Above the clothes rail of a wardrobe's wide bay lies a fixed shelf for linen. Measure from the bay's left wall and the carcass front.

- The bay is 1,002.5 mm wide between two 16 mm upright boards, and 580 mm deep.
- Load: 200 N spread evenly; sag at most 1/200 of the span, with something in hand for creep.
- An upright batten fills the front right corner, 22 mm wide and 64 mm deep.
- Two shut doors stop against the shelf through 10 mm buffers, 456.5 and 511.5 mm from the left, in the plane of the carcass front.
- Two 3 mm back sheets are nailed to its rear. Their joining strip, 15 mm wide and centred 505.25 mm from the left, stands 1.2 mm into the bay.
- The buyer fixes it with a screwdriver; the joints should not show from above.
- Dry bedroom. 6,000 a year.

Sag decides the thickness. For MDF at a cautious 2,000 MPa and 750 kg/m³, 200 N and the board's own 94 N over 1,002.5 mm bend a 22 mm board by 3.7 mm, three quarters of the limit. That leaves 1.3 mm for creep, which is too little: under a lasting load MDF creeps by about as much as it first bends, here to some 7.5 mm. The nailed backs, left out of this sum, help to hold up the rear edge but leave the front edge free. So the 22 mm shelf as drawn misses the need for creep, and must become 28 mm thick: with 200 N and its own 120 N it then bends 2.0 mm at first and about 4.0 mm in time. An 18 mm board bends 6.4 mm, past the 5 mm limit from the first day.

The shelf fills the whole 580 mm depth, because its front edge must meet the door buffers and its rear edge must take the nails. That means cutting round two neighbours. A notch of 26 × 68 mm clears the batten by 4 mm each way, with a 10 mm corner radius for the router. A relief 1.5 mm deep at the rear lets the joining strip pass with 0.3 mm to spare.

Each end has two cams and two dowels. The cam pockets open downwards, so the top stays plain, and leave 9.5 mm of board above them. The blank is sawn, routed, bored and painted.

The part in CadQuery (millimetres):

```python
"""Wide shelf. The origin is the middle of the board; x runs to the right, y to the rear and z up."""

import cadquery as cq

DEPTH = 580
BOARD = 16
WIDE_SHELF_T = 22
SIDE_SET = 3  # the sides stand this far inside the pilasters' outer edges
RELIEF_W, RELIEF_DEPTH = 30, 1.5  # cross rail and wide shelf reach the backs and bridge the strip
BATTEN_W = 64
NOTCH_PLAY, NOTCH_R = 4, 10  # the wide shelf passes the batten and backs the shut doors
PILASTER_W = 41
DOOR_W = 492
GAP = 3
PITCH, SETBACK = 32, 37
PIN_ROWS = (BATTEN_W + SETBACK, SETBACK + 16 * PITCH)
CAM_D, CAM_HOLE, CAM_B, CAM_AXIS = 15, 12.5, 34, 8  # 15 mm cam, 34 mm bolt, which runs 8 under the cam's face in every board
BOLT_BORE = 8
DOWEL_D = 8
DOWEL_L = 30
DOWEL_IN = 10
DOWEL_AIR = 1
CUP_K = 6
OVERLAY = dict(edge=-3.5)
SHELF_ROWS = (PIN_ROWS[0] + PITCH, PIN_ROWS[1] - PITCH), PIN_ROWS  # a joint's cams, then its dowels
OPENING = 3 * DOOR_W + 4 * GAP
BODY_W = OPENING + 2 * PILASTER_W
CARCASS_W = BODY_W - 2 * SIDE_SET
INNER_W = CARCASS_W - 2 * BOARD
BATTEN_T = (INNER_W - OPENING) / 2
PART_X = -DOOR_W / 2 + CUP_K - OVERLAY["edge"] - BOARD / 2
WALL = dict(wide=PART_X + BOARD / 2, right=INNER_W / 2)
WIDE_W = WALL["right"] - WALL["wide"]
NOTCH_W, NOTCH_D = BATTEN_T + NOTCH_PLAY, BATTEN_W + NOTCH_PLAY

notch = (
    cq.Workplane("XY")
    .box(2 * NOTCH_W, 2 * NOTCH_D, WIDE_SHELF_T)
    .edges("|Z")
    .fillet(NOTCH_R)
    .translate((WIDE_W / 2, -DEPTH / 2, 0))
)
relief = (
    cq.Workplane("XY")
    .center(0, DEPTH / 2 - RELIEF_DEPTH + NOTCH_R)
    .slot2D(RELIEF_W + 2 * NOTCH_R, 2 * NOTCH_R)
    .extrude(WIDE_SHELF_T / 2, both=True)
)
shelf = cq.Workplane("XY").box(WIDE_W, DEPTH, WIDE_SHELF_T).cut(notch).cut(relief)

cam_ys, dowel_ys = [[y - DEPTH / 2 for y in row] for row in SHELF_ROWS]
for s in (-1, 1):
    end = cq.Workplane("YZ", origin=(s * WIDE_W / 2, 0, CAM_AXIS - WIDE_SHELF_T / 2))
    bolts = end.pushPoints([(y, 0) for y in cam_ys]).circle(BOLT_BORE / 2).extrude(-s * CAM_B)
    dowels = (
        end.pushPoints([(y, 0) for y in dowel_ys])
        .circle(DOWEL_D / 2)
        .extrude(-s * (DOWEL_L - DOWEL_IN + DOWEL_AIR))
    )
    cams = (
        cq.Workplane("XY", origin=(0, 0, -WIDE_SHELF_T / 2))
        .pushPoints([(s * (WIDE_W / 2 - CAM_B), y) for y in cam_ys])
        .circle(CAM_D / 2)
        .extrude(CAM_HOLE)
    )
    shelf = shelf.cut(bolts).cut(dowels).cut(cams)

result = shelf
```
